Glass panes ride on a toothed belt, which slides on plastic wear strips. This member carries the strips between the two pulleys.
- The pulley axes are 2,365 mm apart; datum is the left one. Side plates that hold them reach 110 mm inward from each axis.
- Side plates and three legs join the member's rear face. The legs' centres are at 450, 1,210 and 1,920 mm.
- Four wear strips, 500 x 30 x 10 mm, have their middles at 330.5, 898.5, 1,466.5 and 2,034.5 mm. Each takes two M5 screws 300 mm apart.
- The upper and lower belt runs leave 62 mm between them, wear strips included. The lower run's teeth stand 2.5 mm up into that.
- The pulleys, 62 mm across, need 40 mm free from each axis.
- Load: 250 kg of glass per metre, plus 370 N at the left axis.
- 25 a year.

Height is scarce: 62 mm between the belt runs, less 10 mm of wear strip, leaves 52 mm. A box section 50 mm high would leave 2 mm above the lower run, but the belt's teeth stand 2.5 mm high: they would rub on the beam by 0.5 mm. The section is therefore 40 x 40 x 5 mm, which clears the teeth by 9.5 mm. Between its rounded corners the 30 mm strips rest on a flat of 20 mm.

The worst place is the first leg, with 450 mm overhanging: 2.45 N/mm x 450² / 2 + 370 N x 450 mm = 415 N m. With a 5 mm wall that is 68 MPa in S235. A section 50 mm high would have 47 MPa, but 68 MPa is still far below the yield point of 235 MPa.

The wall also has to hold the strips' screws. M5 in 5 mm gives six turns of thread, so no nuts are needed inside a closed tube. The eight holes are drilled and tapped in a jig.

The beam is sawn to 2,275 mm, which stops it 45 mm short of each pulley axis and still laps each side plate by 65 mm for welding.

The part in CadQuery (millimetres):

```python
"""Right belt beam. x runs from its sawn left end, 45 mm inward of the left pulley axis; z = 0 is its mid-height."""

import cadquery as cq

MAIN_X = -2900
BEAM_TUBE = (40, 40, 5)
BEAM_SHORT = 45
SLIDE_STRIP, SLIDE_STRIP_SCREWS, HEAD_GAP = (500, 30, 10), 300, (115, 190)  # HEAD_GAP: from the machine's x = 0 to the nearest pulley axis on its left and right
CONVEYORS = {"Long": ("Long", 5, 1625), "Short": ("Short", 5, 1110),
             "Left": ("Main", 5, -MAIN_X - HEAD_GAP[0]), "Right": ("Main", HEAD_GAP[1] - MAIN_X, 5455)}


def row(length, pitch):
    """Even steps, centred on 0, as many as the length takes."""
    count = round(length / pitch)
    return [(k - (count - 1) / 2) * pitch for k in range(count)]


def tube(section, length, plane="XY"):
    """Box section along the plane's normal."""
    w, h, wall = section
    outer = cq.Workplane(plane).rect(w, h).extrude(length).edges("|X").fillet(2 * wall)
    bore = cq.Workplane(plane).rect(w - 2 * wall, h - 2 * wall).extrude(length).edges("|X").fillet(wall)
    return outer.cut(bore)


def conveyor_span(kind):
    return CONVEYORS[kind][2] - CONVEYORS[kind][1]


def slide_strips(kind):
    """Their middles along the beam; the gaps let them grow with heat."""
    length = conveyor_span(kind) - 2 * BEAM_SHORT
    return [length / 2 + x for x in row(length, length // (length // SLIDE_STRIP[0]))]


def slide_screws(kind):
    return [(x + side * SLIDE_STRIP_SCREWS / 2, 0) for x in slide_strips(kind) for side in (-1, 1)]


kind = "Right"

beam = tube(BEAM_TUBE, conveyor_span(kind) - 2 * BEAM_SHORT, "YZ")
beam = (
    beam.copyWorkplane(cq.Workplane("XY", origin=(0, 0, BEAM_TUBE[1] / 2)))
    .pushPoints(slide_screws(kind))
    .hole(5, BEAM_TUBE[2])
)

result = beam
```
